The camera unit of our crawler is held by a loose screw collar, which users undo in the field. Design the ring that keeps the collar from coming off the camera.

The collar slides on a neck of 83 mm and has a bore of 83.6 mm. It goes on from the front, before your ring. In front of the neck the housing steps down to a seat of 80.94 mm, 15.5 mm long; its shoulder is the datum. With the collar tight, its end is 0.5 mm behind the datum. The turning camera fork begins 16.5 mm in front of it and must not be touched.

When the collar is undone it pushes on the ring and so draws the camera out of its seals; allow 110 N. The user also needs to see from outside which way up the camera goes in: a key at the top of its socket enters a keyway in the rear of the housing, and a dot on the socket's outside shows where the key lies. Sewage and grit; 100 a year.

To stop the collar, the ring only has to be wider than 83.6 mm. I make it 89 mm, which overlaps the collar's bore by 2.7 mm all round. It takes that rubbing on every camera change, so it is turned from 304 stainless and left bare.

The bore is 81 mm, 0.06 mm larger than the seat. That is room for adhesive, and the ring needs no screws or thread in the thin housing. The bond is ample: 110 N over π x 81 x 15.5 mm is 0.03 MPa. A small lead-in of 0.2 mm at the rear helps it over the seat.

At 16 mm long the ring covers the whole seat and ends 0.5 mm from the turning fork, which leaves little gap for grit. Both outer edges are chamfered by 0.5 mm for the hands.

A dot, 2 mm across and 0.4 mm deep, halfway along the outside marks the top. The ring goes on at any angle, so the dot must be lined up with the housing's keyway before the adhesive sets.

The model, in FreeCAD:

```python
"""Roll ring. z runs forward from the housing's shoulder, and x is up."""

import FreeCAD as App
import Part
from FreeCAD import Vector

LEAD_IN = 0.5  # chamfer on seats, spigots and shaft ends
RING_D = 89
RING_LENGTH = 16
RING_SEAT_D = 81
INDEX_D, INDEX_DEEP = 2, 0.4  # a dot on top of the socket and of the ring shows where the key lies
X = Vector(1, 0, 0)
Z = Vector(0, 0, 1)


def profile(*points):
    """Half section of a turned piece, as (radius, z)."""
    # drawn on the -x side, which keeps the seam clear of the dot
    corners = [Vector(-r, 0, z) for r, z in points]
    return Part.Face(Part.makePolygon(corners + corners[:1]))


def shaft_end(d, z, way, c=LEAD_IN):
    """Two points of a profile, the chamfer on a diameter d that ends at z toward way; they run from face to mantle at a low end, from mantle to face at a high one."""
    return [(d / 2 - c, z), (d / 2, z - way * c)][::-way]


def mouth(d, z, way, c=LEAD_IN):
    """The same for a bore, in the opposite order."""
    return [(d / 2, z - way * c), (d / 2 + c, z)][::-way]


ring = profile(
    *mouth(RING_SEAT_D, 0, -1, 0.2),
    *shaft_end(RING_D, 0, -1),
    *shaft_end(RING_D, RING_LENGTH, 1),
    (RING_SEAT_D / 2, RING_LENGTH),
).revolve(Vector(0, 0, 0), Z, 360)
dot = Part.makeCylinder(INDEX_D / 2, 2 * INDEX_DEEP, Vector(RING_D / 2 - INDEX_DEEP, 0, RING_LENGTH / 2), X)
ring = ring.cut(dot)

result = ring
Part.show(result)
```
